Between a servo motor's stator stack and its rear bearing shield, a housing 78 mm long must enclose the holding brake and the wiring. Take z from the stack's face. The stack is 155 mm across its flats; its corners are cut back to 73.5 mm from the axis, so that the motor's four fixing screws can pass, and the housing must leave them the same room. The stack's face has four diagonal recesses 14.6 wide, 2 deep and out to 139 mm diameter, and a 2.5 mm hole, 2 deep, for an earthing pin at (-13, 72.7). Four M8 tie screws on a 154 mm circle, at 65° and quarter turns, put their heads down at z 63 and pull 6 kN each. The shield has a spigot of 131.93 mm, 6.5 long, with an O-ring, a hole for a 3 mm dowel at (-65, -38.5), and four M5 screws on the same circle at 25°, which enter 12 mm. A lead guard, 120 mm across, sits at z 71 on three M4 screws at radius 56, at 45°, 225° and 315°. A connector, 26 mm square with M2.5 screws 19.8 apart, stands on top at z 19, x -13, 76.8 above the axis. Its leads come in through an insulating bush for a 17 mm hole, with a flange 18.8 across and 1 thick under the connector. The earth lead ends here. The inside must stay dry to IP64 at 110 °C; 10,000 a year.

A380 is die-cast, because this shape is mostly walls, tubes and bosses that all draw along the axis. The wall is 4 mm at the front mouth.

Tie screws and shield screws stand in alternate corners, so each has room for its own seat. The M8 heads lie in open corner notches, and their shanks run in cast tubes that shut them off from the inside, so they need no seals. The other screw holes from outside are blind.

Both joints are turned. A film of sealant closes the front one, round the ends of the screws' tubes as well; without it water could pass from the tubes to the inside. Four lugs at the front, 1.8 mm proud, centre the housing on the stack. At the rear a 132 mm register, 7 mm deep, takes the spigot; its 30° mouth leads the O-ring in.

Under the connector the top wall thickens to 7.5 mm, enough for blind M2.5 threads drilled 6 mm deep. Four inner bosses carry the guard's screws and the earth lug, and a small boss in the front joint takes a spring pin that earths the stack.

CAD program (build123d, mm):

```python
"""Brake housing."""

import functools
import math
from build123d import *

FRAME = 155
HALF = FRAME / 2
FLAT = 74
FACET = 30
EDGE_R, CREASE_R = 7, 8
WALL = 4
DRAFT, CORE_DRAFT, HOLE_DRAFT = 0.6, 1.1, 3
STOCK = 0.5  # left on the castings for machining
SEAM = 0.5  # edge break at the joints
HOUSING_X = 112
SHIELD_X = 190
SCREW_CIRCLE = 154
TIE_ANGLE, SHIELD_SCREW_ANGLE = 65, 25
TIE_NOTCH = (63, 25.5, 5)
TIE_SEAT_X = 175
TIE_HOLE = 8.6
TAP_DRILL = {2.5: 2.05, 4: 3.3, 5: 4.2, 8: 6.8, 12: 10.2}
DRILL_POINT = 140
MOUTH = 0.3  # chamfer at the mouth of a tapped hole
LUG_D, LUG_BORE, LUG_WIDTH, LUG_HEIGHT, LUG_PLAY = 139, 133, 14, 1.8, 0.1
LUG_ROOT, LUG_FLUTE = 71.8, 6.4  # where a lug's rib ends inside the wall, and the flute that cores it out
EARTH_PIN, EARTH_PIN_AT, EARTH_PIN_DEPTH, EARTH_PIN_BOSS = (2.5, 8, 0.5), (-13, 72.7), 6.5, 6.4  # ISO 8752: diameter, length, wall
HOUSING_LENGTH = SHIELD_X - HOUSING_X
BLOCK_Z, RING_Z = 56, 71.5
TIE_BLOCK = [(21, 74.5), (21, 59, 7), (44.5, 59), (35.5, 74.5)]  # behind a tie screw's notch
TIE_TUBE = [(24, 75), (24, 61.5, 8), (43.6, 61.5), (35.8, 75)]  # shuts the screw's hole off from the room
REGISTER_D, REGISTER_DEPTH = 132, 7
SHIELD_THREAD, SHIELD_BOSS, SHIELD_CORE = (5, 14, 17), (10.5, 58.5), (3, 12)  # the boss's diameter and end; the cored lead and its depth
EARTH_AT, EARTH_ANGLE, EARTH_BOSS_D, EARTH_Z = 59, 135, 9, 63
DOWEL_AT = (-65, -38.5)
DOWEL_SEAT = (2.98, 4.8)
GUARD_AT, GUARD_ANGLES = 56, (45, 225, 315)  # bosses like the earth's carry the lead guard
PAD_W, PAD_T = 28, 7.5  # the wall under a connector
POWER_AT = (131, -13)
POWER_SEAT_Y = 76.8
SEAT_W = 27
SEAT_R = 3
WIRE_HOLE = 17
SEAT_THREAD = (2.5, 5.3, 6)
BASE_HOLES = 19.8
BUSH_SEAT = (19, 1.1)


def polar(radius, degrees):
    return radius * math.cos(math.radians(degrees)), radius * math.sin(math.radians(degrees))


def rise(length, degrees):
    return length * math.tan(math.radians(degrees))


def swung(corners, degrees):
    """Corners (x, y) or (x, y, radius), turned about the axis."""
    c, s = polar(1, degrees)
    return [(x * c - y * s, x * s + y * c, *radius) for x, y, *radius in corners]


def swapped(corners):
    """Corners mirrored about the diagonal."""
    return [(y, x, *radius) for x, y, *radius in reversed(corners)]


def around(corners, count=4):
    return [corner for k in range(count) for corner in swung(corners, k * 360 / count)]


TIE_HOLES = around([polar(SCREW_CIRCLE / 2, TIE_ANGLE)])
SHIELD_HOLES = around([polar(SCREW_CIRCLE / 2, SHIELD_SCREW_ANGLE)])
GUARD_HOLES = [polar(GUARD_AT, angle) for angle in GUARD_ANGLES]
BASE_SCREWS = around([(BASE_HOLES / 2, BASE_HOLES / 2)])
FACET_REACH = HALF * math.sin(math.radians(FACET)) + FLAT / 2 * math.cos(math.radians(FACET))


def face_of(corners, plane=Plane.XY):
    """A sketch through corners (x, y) or (x, y, radius)."""
    with BuildSketch(plane) as sketch:
        with BuildLine():
            FilletPolyline([c[:2] for c in corners], radius=[c[2] if len(c) > 2 else 0 for c in corners], close=True)
        make_face()
    return sketch.sketch


def half_section(corners):
    """A sketch through corners (radius, z), to be revolved about z."""
    return face_of(corners, Plane.XZ)


def level(corners, z):
    return face_of(corners, Plane.XY.offset(z))


def on_facet(reach, x):
    return (reach - x * math.sin(math.radians(FACET))) / math.cos(math.radians(FACET))


def crease(reach, radius):
    at = reach / sum(polar(1, FACET))
    return at, at, radius


def outline(inset=0, edge=EDGE_R):
    """The motor's section: a square whose corners are relieved for the fixing screws."""
    half, reach = HALF - inset, FACET_REACH - inset
    flat = on_facet(reach, half)
    return around([(half, -flat, edge - inset), (half, flat, edge - inset), crease(reach, CREASE_R + inset)])


def shell_room(depth):
    """The inside of a plain wall, that far from its open end."""
    return outline(WALL + rise(depth, CORE_DRAFT), EDGE_R + WALL)


def notch(angle, size, floor, top):
    """The open corner in which a screw's head lies."""
    out, side, radius = size
    hand = 1 if angle < 45 else -1
    sections = []
    for z in (floor, top):
        grow = rise(z - floor, CORE_DRAFT)
        x, y = out - grow, side - grow
        corners = [(x, hand * y, radius + grow), (FRAME, hand * y), (FRAME, hand * HALF), (x, hand * HALF)][::hand]
        sections.append(level(swung(corners, 90 * (hand < 0)), z))
    return loft(sections, ruled=True, mode=Mode.PRIVATE)


def lug_rib(mouth, foot, way):
    """A fluted rib in a crease, from its foot to the open end, where it stands proud as a lug."""
    def section(z, taper):
        inner, half = LUG_BORE / 2 + LUG_PLAY - taper, LUG_WIDTH / 2 + taper
        side = [(LUG_ROOT, half), (inner, half, 1), (inner, LUG_FLUTE / 2 - taper, 0.8), (LUG_ROOT - 1.5 - taper, LUG_FLUTE / 2 - taper, 1.5)]
        return level(side + [(x, -y, *r) for x, y, *r in reversed(side)], z)
    tip = mouth + way * (LUG_HEIGHT + STOCK)
    sections = [section(tip, 0), section(mouth + way * STOCK, 0), section(foot, rise(abs(foot - mouth), CORE_DRAFT))]
    return loft(sections, ruled=True, mode=Mode.PRIVATE)


def lug_facing(z, way):
    """What the lathe takes off a joint that carries lugs."""
    radius, tip, far = (LUG_D - LUG_PLAY) / 2, z + way * LUG_HEIGHT, z + way * 2 * LUG_HEIGHT
    return half_section([(FRAME, z), (radius, z), (radius, tip - way * SEAM), (radius - SEAM, tip), (LUG_BORE / 2 - 1, tip), (LUG_BORE / 2 - 1, far), (FRAME, far)])


def cored(d, start, end, draft=CORE_DRAFT):
    """A cast hole or boss: d at start, and wider by its draft toward end."""
    return half_section([(0, start), (d / 2, start), (d / 2 + rise(abs(end - start), draft), end), (0, end)])


def pocket(corners, mouth, floor, draft=HOLE_DRAFT):
    """A cored pocket or a block, which narrows from its mouth to its floor."""
    plane = Plane.XY.offset(mouth) if floor > mouth else Plane((0, 0, mouth), x_dir=(0, 1, 0), z_dir=(0, 0, -1))
    return extrude(face_of(corners if floor > mouth else swapped(corners), plane), amount=abs(floor - mouth), dir=plane.z_dir, taper=draft, mode=Mode.PRIVATE)


def drilled(d, depth, mouth=0):
    """A hole down from z = 0, with the drill's point."""
    corners = [(0, 0), (d / 2 + mouth, 0), (d / 2, -mouth), (d / 2, -depth), (0, -depth - rise(d / 2, 90 - DRILL_POINT / 2))]
    return revolve(half_section(list(dict.fromkeys(corners))), Axis.Z, mode=Mode.PRIVATE)


def tapped(size, thread, depth, mouth=MOUTH):
    with BuildPart() as hole:
        add(drilled(TAP_DRILL[size], depth))
        revolve(half_section(list(dict.fromkeys([(0, 0), (size / 2 + mouth, 0), (size / 2, -mouth), (size / 2, -thread), (0, -thread)]))), Axis.Z)
    return hole.part


def at_z(points, z):
    return [(x, y, z) for x, y in points]


def connector_seat(z, offset, height):
    """Spot face, counterbored wire hole and four blind M2.5 threads in the top wall."""
    with BuildPart() as cutter:
        with BuildSketch(top := Plane((offset, height, z), x_dir=(0, 0, 1), z_dir=(0, 1, 0))):
            RectangleRounded(SEAT_W, SEAT_W, SEAT_R)
        extrude(amount=WALL)
        with BuildSketch(top):
            Circle(WIRE_HOLE / 2)
        extrude(amount=-PAD_T - 1.5)
        with BuildSketch(top):
            Circle(BUSH_SEAT[0] / 2)
        extrude(amount=-BUSH_SEAT[1])
        with Locations(top), Locations(*BASE_SCREWS):
            add(tapped(*SEAT_THREAD))
    return cutter.part


def tapering_outside(inset, length):
    """The outside of a housing: widest at the front, with an edge break at the rear."""
    end = inset + rise(length, DRAFT)
    return [level(outline(inset), -STOCK), level(outline(end), length - SEAM), level(outline(end + SEAM + STOCK), length + STOCK)]


def connector_pad(offset, height, mouth, foot):
    """A thicker strip of the top wall, for a connector's screws."""
    sections = []
    for z in (mouth, foot):
        grow = rise(abs(z - mouth), CORE_DRAFT)
        left, right, top = offset - PAD_W / 2 - grow, offset + PAD_W / 2 + grow, HALF - WALL + 1
        sections.append(level([(left, height - grow, 1.5), (right, height - grow, 1.5), (right, top), (left, top)], z))
    return loft(sections, ruled=True, mode=Mode.PRIVATE)


@functools.cache
def brake_housing_casting():
    with BuildPart() as casting:
        loft(tapering_outside(0, HOUSING_LENGTH), ruled=True)
        loft([level(shell_room(0), -STOCK), level(shell_room(RING_Z), RING_Z)], ruled=True, mode=Mode.SUBTRACT)
        with PolarLocations(0, 4):
            add(pocket(TIE_BLOCK, RING_Z, BLOCK_Z, 2))
            add(pocket(TIE_TUBE, RING_Z, -STOCK, CORE_DRAFT))
        with Locations(*SHIELD_HOLES):
            add(revolve(cored(*SHIELD_BOSS, RING_Z, 2), Axis.Z, mode=Mode.PRIVATE))
        with PolarLocations(0, 4, 45):
            add(lug_rib(0, RING_Z, -1))
        add(connector_pad(POWER_AT[1], POWER_SEAT_Y - PAD_T, 2 * STOCK, RING_Z))
        with Locations(EARTH_PIN_AT):
            add(revolve(cored(EARTH_PIN_BOSS, -STOCK, 3 * STOCK, HOLE_DRAFT), Axis.Z, mode=Mode.PRIVATE))
        for at, angle in [(EARTH_AT, EARTH_ANGLE), *((GUARD_AT, angle) for angle in GUARD_ANGLES)]:
            with BuildSketch(Plane.XY.offset(RING_Z).rotated((0, 0, angle))) as boss:
                with Locations(((at + REGISTER_D / 2 - 1) / 2, 0)):
                    SlotCenterToCenter(REGISTER_D / 2 - 1 - at, EARTH_BOSS_D)
            extrude(boss.sketch, amount=EARTH_Z - RING_Z, taper=2)
        revolve(cored(REGISTER_D - 4 * STOCK, RING_Z, HOUSING_LENGTH + STOCK, HOLE_DRAFT), Axis.Z, mode=Mode.SUBTRACT)
        with PolarLocations(0, 4):
            add(notch(TIE_ANGLE, TIE_NOTCH, TIE_SEAT_X - HOUSING_X, HOUSING_LENGTH + STOCK), mode=Mode.SUBTRACT)
        with Locations(*TIE_HOLES):
            add(revolve(cored(TIE_HOLE, TIE_SEAT_X - HOUSING_X, -STOCK, DRAFT), Axis.Z, mode=Mode.PRIVATE), mode=Mode.SUBTRACT)
        with Locations(*SHIELD_HOLES):
            add(revolve(cored(SHIELD_CORE[0], HOUSING_LENGTH - SHIELD_CORE[1], HOUSING_LENGTH + STOCK, 2), Axis.Z, mode=Mode.PRIVATE), mode=Mode.SUBTRACT)
    return casting.part


bore, floor = REGISTER_D / 2, HOUSING_LENGTH - REGISTER_DEPTH
with BuildPart() as housing:
    add(brake_housing_casting())
    revolve(lug_facing(0, -1), Axis.Z, mode=Mode.SUBTRACT)
    # the register's mouth has a 30 degree lead-in for the O-ring
    revolve(half_section([(0, floor), (bore, floor), (bore, HOUSING_LENGTH - 1), (bore + rise(1, 30), HOUSING_LENGTH), (FRAME, HOUSING_LENGTH), (FRAME, HOUSING_LENGTH + 1), (0, HOUSING_LENGTH + 1)]), Axis.Z, mode=Mode.SUBTRACT)
    with Locations(*at_z(SHIELD_HOLES, HOUSING_LENGTH)):
        add(tapped(*SHIELD_THREAD), mode=Mode.SUBTRACT)
    with Locations((*DOWEL_AT, HOUSING_LENGTH)):
        add(drilled(*DOWEL_SEAT, MOUTH), mode=Mode.SUBTRACT)
    with Locations(Location((*EARTH_PIN_AT, 0), (180, 0, 0))):
        add(drilled(EARTH_PIN[0], EARTH_PIN_DEPTH, MOUTH), mode=Mode.SUBTRACT)
    with Locations(*at_z([polar(EARTH_AT, EARTH_ANGLE), *GUARD_HOLES], floor)):
        add(tapped(4, floor - EARTH_Z, floor - EARTH_Z), mode=Mode.SUBTRACT)
    add(connector_seat(POWER_AT[0] - HOUSING_X, POWER_AT[1], POWER_SEAT_Y), mode=Mode.SUBTRACT)

result = housing.part
```
